- A turning floor for the upper run of a cable loop in a robot's waist. The loop's upright bend must pass through it and push it round.
- Datum: waist axis, top of a fixed steel collar of 122 mm radius, on a shell of 115.2 mm radius.
- Cable: 35 mm guard, centred at 145 mm radius; the bend's centre line is R68.
- Outside: a fixed bore of 175 mm radius. Above: turning screw heads, 9 mm over the datum.
- Below: four round keepers, 26 mm across, on a 258.4 mm circle, each with a countersunk M4 screw.
- A key must pass at one angle, at radii of 122 and 168 mm.
- Motion: ±82.5° at up to 74°/s; about 6 N of cable.
- 0 to 45 °C, unlubricated, 600 a year.

The tray slides on steel and the cable slides on the tray, with no grease. Polypropylene sheet suits that, can be cut by laser and bends when hot. A mould for a 340 mm ring wouldn't pay at 600 a year.

The ring runs from R117 to R170, so it overlaps the collar by 5 mm and clears the bore by 5 mm. At 5 mm thick it passes 4 mm under the screw heads.

A window 100 mm long lets the bend through. A 30 mm wide tongue at each end is bent down. One becomes a shoe with an outer radius of 49 mm, just inside the guard's 50.7 mm, which keeps the bend from tightening. The other is curled into a lip, so the guard meets no edge. Seen from above, 41 mm stays open between them for the 35 mm guard.

Four countersunk holes take the keepers, and two 11 mm notches let the key past.

CAD program (FreeCAD, mm):

```python
"""Loop tray. The floor of the J1 loop's upper run. The shoe lies inside the bend and keeps its radius; the lip stands before it."""

import math
import FreeCAD as App
import Part
from FreeCAD import Vector

CLEAR_DRILL = {3: 3.4, 4: 4.5, 5: 5.5, 6: 6.6, 8: 9, 10: 11, 12: 13.5}


def polar(radius, angle):
    return radius * math.cos(math.radians(angle)), radius * math.sin(math.radians(angle))


def ring(d, count):
    """A bolt circle that straddles the x axis."""
    return tuple(polar(d / 2, (k + 0.5) * 360 / count) for k in range(count))


STIRRUP_SCREWS = 45.5
DRUM_R = 186.5
LOOP_R = 145
LOOP_CLAMP = 90
LOOP_BEND = 190
LOOP_GUIDE_R = 114
LOOP_GUIDE_T = 1.21
TRAY_R = (117, 170)
TRAY_T = 5
TRAY_TURN = LOOP_BEND + 20
TRAY_WINDOW, TRAY_RIM, TRAY_TONGUE, TRAY_RELIEF = 100, 124, 30, 3  # the window's length and inner edge, the width of shoe and lip, and the relief at their roots
TRAY_SHOE, TRAY_LIP = (44, 90), (5, 150)  # inside radius and angle
KEY_PASSAGE = 11  # notches in the tray and a gap in the collar let a key reach the upper clamp's screws from the hand hole
KEEPER_FLANGE = (26, 4)
KEEPER_PLAY = 1
KEEPERS = 4
KEEPER_CIRCLE = 2 * (LOOP_GUIDE_R + LOOP_GUIDE_T + KEEPER_PLAY) + KEEPER_FLANGE[0]
KEEPER_SCREW = (4, 20)
KEEPER_SINK = 9.4


def outline(points):
    """A face through points."""
    points = [Vector(*p) for p in points]
    return Part.Face(Part.makePolygon(points + points[:1]))


def stadium(x0, x1, radius):
    """A round-ended face between two centres on the x axis."""
    a, b = Vector(x0, -radius, 0), Vector(x1, -radius, 0)
    c, d = Vector(x1, radius, 0), Vector(x0, radius, 0)
    return Part.Face(Part.Wire([
        Part.LineSegment(a, b).toShape(),
        Part.Arc(b, Vector(x1 + radius, 0, 0), c).toShape(),
        Part.LineSegment(c, d).toShape(),
        Part.Arc(d, Vector(x0 - radius, 0, 0), a).toShape(),
    ]))


def loop_tray_blank():
    """The flat ring, with its window toward +x."""
    inner, outer = (LOOP_R + way * TRAY_TONGUE / 2 for way in (-1, 1))
    start = TRAY_WINDOW / 2
    end = start + TRAY_RELIEF
    up = Vector(0, 0, TRAY_T)

    blank = Part.makeCylinder(TRAY_R[1], TRAY_T).cut(Part.makeCylinder(TRAY_R[0], TRAY_T))
    blank = blank.cut([
        stadium(LOOP_GUIDE_R, LOOP_R - STIRRUP_SCREWS / 2, KEY_PASSAGE / 2).extrude(up),
        stadium(LOOP_R + STIRRUP_SCREWS / 2, DRUM_R, KEY_PASSAGE / 2).extrude(up),
    ])
    blank = blank.rotated(Vector(0, 0, 0), Vector(0, 0, 1), LOOP_CLAMP - TRAY_TURN)

    behind, ahead = ([(TRAY_RIM, way * end), (inner, way * end), (inner, way * start), (outer, way * start), (outer, way * TRAY_WINDOW), (DRUM_R, way * TRAY_WINDOW)]
                     for way in (-1, 1))
    window = outline([*behind, *reversed(ahead)]).extrude(up)
    rounds = [e for e in window.Edges
              if abs(e.CenterOfMass.z - TRAY_T / 2) < 1e-4 and abs(abs(e.CenterOfMass.y) - end) < 1e-4]
    return blank.cut(window.makeFillet(TRAY_T / 2, rounds))


tongues = []
for way, (radius, angle) in ((-1, TRAY_SHOE), (1, TRAY_LIP)):
    x0, x1, y = LOOP_R - TRAY_TONGUE / 2, LOOP_R + TRAY_TONGUE / 2, way * TRAY_WINDOW / 2
    root = outline([(x0, y, 0), (x1, y, 0), (x1, y, TRAY_T), (x0, y, TRAY_T)])
    tongues.append(root.revolve(Vector(0, y, -radius), Vector(way, 0, 0), angle))
tray = loop_tray_blank().fuse(tongues).removeSplitter()

down = Vector(0, 0, -1)
holes = []
for x, y in ring(KEEPER_CIRCLE, KEEPERS):
    top = Vector(x, y, TRAY_T)
    holes.append(Part.makeCylinder(CLEAR_DRILL[KEEPER_SCREW[0]] / 2, TRAY_T + 1, top, down))
    holes.append(Part.makeCone(KEEPER_SINK / 2, 0, KEEPER_SINK / 2, top, down))
tray = tray.cut(holes).removeSplitter()

result = tray
Part.show(result)
```
